- Main body of the air cylinder that frees a spindle's tool, at up to 6 bar.
- Front face z = 0, rearward; angles counter-clockwise from the right, seen from the rear.
- Six M6 bolts, 109 mm circle from 0°, clamp it between a front plate and the second stage (z = 75), whose 97.9 mm spigot enters 10 mm.
- Piston, 98 mm: front face travels from z = 47 to a stop at 37.
- Six return springs, 10 mm across, 80 mm circle at 70°, 110° and every 120° on; length 42.5 mm, compressed 32.5.
- Three 10 mm screw heads with springs, 82 mm circle from 90°, back to z = 22.5.
- Inside turns a 56 mm target. Two 5 mm sensors read it, at 45° (z = 22.25) and 135° (z = 15.25), adjustable ±2 mm on sliders cranked 7 mm inward, each held by two M3 screws 35 and 44 mm behind these places.
- Air block: 58.5 mm above the axis, z = 61, held by two M3 screws at z = 52.5 and 69.5. Release air enters 8 mm left; seal air 8 mm right, 60 l/min at 2 bar, leaving through three 5.5 mm holes in the front plate, 82 mm circle from 30°.
- Three cable-tie mounts, one M3 screw each: at 69° (z = 22.25) and 111° (z = 15.25 and 37).
- 1,500 yearly.

One piece has to be cylinder, spring housing, sensor carrier and air manifold. It is turned from 6061-T6 tube, then milled and drilled; the bore is honed and hard anodised for the sliding O-ring.

- **Wall:** 120 mm outside and 98 mm inside leave 11 mm. The 6.6 mm bolt holes run in its middle with 2.2 mm on either side. Under a sensor pocket 2.9 mm of wall is left, where 6 bar gives 0.6 × 49 / 2.9 = 10 MPa.
- **Shoulder at z = 37:** the bore narrows to 62 mm, which clears the target by 3 mm and stops the piston. Pockets in the shoulder are 32.5 mm deep, the springs' length at full stroke.
- **Sensors:** 9 mm holes give a 5 mm sensor its 4 mm of setting. Pockets 7.1 mm deep take the cranked sliders.
- **Air:** release air enters through 4 mm. Seal air is metered by a 1.6 mm hole, runs forward inside the wall, and spreads in a 90 mm recess in the front face.
- **Mouth:** it opens to 99.4 mm, so the O-rings enter uncut. But the piston's ring then crosses the 4 mm release air hole, whose edge in the bore would nick it if left sharp: that edge is rounded by 0.5 mm before the bore is anodised.

CAD program (CadQuery, mm):

```python
"""Barrel."""

from math import cos, radians, sin, tan
import cadquery as cq

NOSE_AT = 9
NOSE_L = 96
FLANGE_T = 11
BODY_AT = NOSE_AT + NOSE_L + FLANGE_T
BODY_L = 220
SEAT_AT = BODY_AT + BODY_L
AIR_SLOT_W = 6.35
AIR_SLOT_DEPTH = 2
REAR_AT = 316
REAR_W = 14
SEAT_T = 10
COLLAR_AT = REAR_AT + 2 * REAR_W
COLLAR_L = 21
OVERTRAVEL = 2
DRAW_STROKE = 8
SLIDE_PLAY = 0.1
DRAW_ROOM = DRAW_STROKE + 1
TARGET_AT = COLLAR_AT + COLLAR_L + DRAW_ROOM
TARGET_T = 4
TARGET_L = 11
RIM_T = 1.5
CYLINDER_D = 120
PISTON_D = 98
TIE_PCD = 109
FLOAT, PUSHER_GAP = 1, 1  # running gaps at the collar and at the target nut
PISTON_STROKE = FLOAT + PUSHER_GAP + DRAW_STROKE
CATCH_AT = SEAT_AT + SEAT_T
CATCH_T = 7
FLOAT_PCD = 82
GUIDE_L = 25
BARREL_AT, BARREL_L, CHAMBER_D, PORT_FLAT = CATCH_AT + CATCH_T, 75, 62, 58.5
PUSHER_AT = TARGET_AT + TARGET_L + PUSHER_GAP
PUSHER_HEAD = 14
PISTON_AT = PUSHER_AT + PUSHER_HEAD
CHAMBER_L = PISTON_AT - PISTON_STROKE - BARREL_AT
RETURN_SPRING_FITTED_L = 42.5
RETURN_PCD = 80
SENSOR_D = 5
SENSOR_SEAT = 59
SENSOR_SLIDE = 4
RIM_AT = TARGET_AT + TARGET_T - RIM_T / 2
SENSORS = ((45, RIM_AT - OVERTRAVEL), (135, RIM_AT - DRAW_STROKE - FLOAT))  # tool clamped, gripper open
SLIDER_W = 12
SLIDER_SCREWS = (35, 44)
CRANK = 7
POCKET_X, POCKET, POCKET_DEPTH = 6, (36, SLIDER_W + 3, 5), CRANK + SLIDE_PLAY
PORTS_AT = 414
PORT_SPAN = 16
PORT_EDGE_R = 0.5  # where the release air hole enters the bore
BLOCK_SCREW_SPAN = 17
DUCT, DUCT_SLOT_L = (PORT_SPAN / 2, PORT_FLAT - 5), 14  # seal air in the barrel's wall
MOUNT_ANGLE = 69
FAN_TIES_AT = (390, 442)


def pos(x, y, z=0):
    return cq.Location((x, y, z))


def turn(axis, angle):
    return cq.Location((0, 0, 0), axis, angle)


def ring_of(pcd, count, start=0):
    return [(pcd / 2 * cos(a), pcd / 2 * sin(a)) for a in (radians(start + 360 * k / count) for k in range(count))]


def on_front(points, z=0):
    return [pos(x, y, z) * turn((1, 0, 0), 180) for x, y in points]


def on_rear(points, z):
    return [pos(x, y, z) for x, y in points]


def on_side(angle, radius, z, aside=0):
    return turn((0, 0, 1), angle) * pos(radius, aside, z) * turn((0, 1, 0), 90)


def on_top(x, height, z):
    return on_side(90, height, z, -x)


TIES = ring_of(TIE_PCD, 6)
GUIDES = ring_of(FLOAT_PCD, 3, 90)
RETURNS = ring_of(RETURN_PCD, 3, 70) + ring_of(RETURN_PCD, 3, 110)
BLOCK_SCREWS = ring_of(BLOCK_SCREW_SPAN, 2, 90)
MOUNTS = [on_side(a, CYLINDER_D / 2, z) for a, z in ((MOUNT_ANGLE, SENSORS[0][1]), *[(180 - MOUNT_ANGLE, z) for z in (SENSORS[1][1], *FAN_TIES_AT)])]
POINT = tan(radians(31)) / 2  # length of a drill's point for each mm of its diameter
SENSOR_PLACES = [on_side(a, SENSOR_SEAT, z - BARREL_AT) * turn((0, 0, 1), 180) for a, z in SENSORS]  # x runs rearward


def holes(places, d, depth, pitch=0, flat=False):
    return places, d, depth, pitch, flat


BARREL_HOLES = {
    "tie bolts, front half": holes(on_front(TIES), 6.6, BARREL_L / 2 + 1),
    "tie bolts, rear half": holes(on_rear(TIES, BARREL_L), 6.6, BARREL_L / 2 + 1),
    "guide pockets": holes(on_front(GUIDES), 11, GUIDE_L - CATCH_T + 6),
    "spring pockets": holes(on_rear(RETURNS, CHAMBER_L), 10.5, RETURN_SPRING_FITTED_L - PISTON_STROKE, flat=True),
    "seal air port": holes([on_top(PORT_SPAN / 2, PORT_FLAT, PORTS_AT - BARREL_AT)], 1.6, 5),  # meters 60 l/min at 2 bar
    "release air port": holes([on_top(-PORT_SPAN / 2, PORT_FLAT, PORTS_AT - BARREL_AT)], 4, 15),
    "block screws": holes([on_top(0, PORT_FLAT, PORTS_AT - BARREL_AT + z) for _, z in BLOCK_SCREWS], 3, 5.6, 0.5),
    "seal air duct": holes(on_front([DUCT]), 6.6, PORTS_AT - BARREL_AT + 2.5),
    "sensors": holes(SENSOR_PLACES, SENSOR_D + SENSOR_SLIDE, SENSOR_SEAT - CHAMBER_D / 2 + 1),
    "slider screws": holes([p * pos(x, 0) for p in SENSOR_PLACES for x in SLIDER_SCREWS], 3, 5.7, 0.5),
    "tie mounts": holes([pos(0, 0, -BARREL_AT) * p for p in MOUNTS[:-1]], 3, 5.6, 0.5)}


def turned(*corners):
    """Revolves a half section whose corners are (diameter, z)."""
    half = cq.Workplane("XZ").polyline([(d / 2, z) for d, z in corners]).close()
    return half.revolve(360, (0, 0), (0, 1))


def cut_at(body, tool, places):
    for place in places:
        body = body.cut(cq.Workplane(obj=tool.val().moved(place)))
    return body


def drill(body, table):
    for places, d, depth, pitch, flat in table.values():
        core, deep = round(d - pitch, 1), depth + 3 * pitch
        corners = [(0, 0), (d, 0), (d, -depth)]
        if pitch:
            corners += [(core, -depth), (core, -deep)]
        corners.append((0, -deep if flat else -deep - core * POINT))
        body = cut_at(body, turned(*corners), places)
    return body


def piston_bore(floor, mouth):
    """A cylinder's bore, with a lead-in for the O-rings."""
    return turned((0, floor), (PISTON_D, floor), (PISTON_D, mouth - 1.8), (PISTON_D + 1.4, mouth), (0, mouth))


barrel = (
    cq.Workplane("XY")
    .circle(CYLINDER_D / 2)
    .extrude(BARREL_L)
    .edges("%CIRCLE")
    .chamfer(0.5)
    .cut(cq.Workplane("XY").circle(CHAMBER_D / 2).extrude(BARREL_L))
    .cut(piston_bore(CHAMBER_L, BARREL_L))
)

flat_cutter = cq.Workplane("XY").box(2 * BARREL_L, CYLINDER_D, CYLINDER_D, centered=(True, True, False))
barrel = cut_at(barrel, flat_cutter, [on_top(0, PORT_FLAT, 0), *SENSOR_PLACES])

pocket_l, pocket_w, pocket_r = POCKET
pocket = cq.Workplane("XY").rect(pocket_l, pocket_w).extrude(-POCKET_DEPTH).edges("|Z").fillet(pocket_r)
barrel = cut_at(barrel, pocket, [p * pos(POCKET_X, 0) for p in SENSOR_PLACES])

# spreads the seal air to the three holes into the motor
barrel = barrel.cut(cq.Workplane("XY").circle((FLOAT_PCD + 8) / 2).extrude(AIR_SLOT_DEPTH))
barrel = barrel.cut(
    cq.Workplane("XY")
    .center(DUCT[0], DUCT[1] - DUCT_SLOT_L / 2)
    .slot2D(DUCT_SLOT_L + AIR_SLOT_W, AIR_SLOT_W, 90)
    .extrude(AIR_SLOT_DEPTH)
)

barrel = drill(barrel, BARREL_HOLES)

# the piston's O-ring crosses the release air hole on its way in, so the hole's edge in the bore is rounded
port_edge = cq.NearestToPointSelector((-PORT_SPAN / 2, PISTON_D / 2, PORTS_AT - BARREL_AT))
result = barrel.edges(port_edge).fillet(PORT_EDGE_R)
```
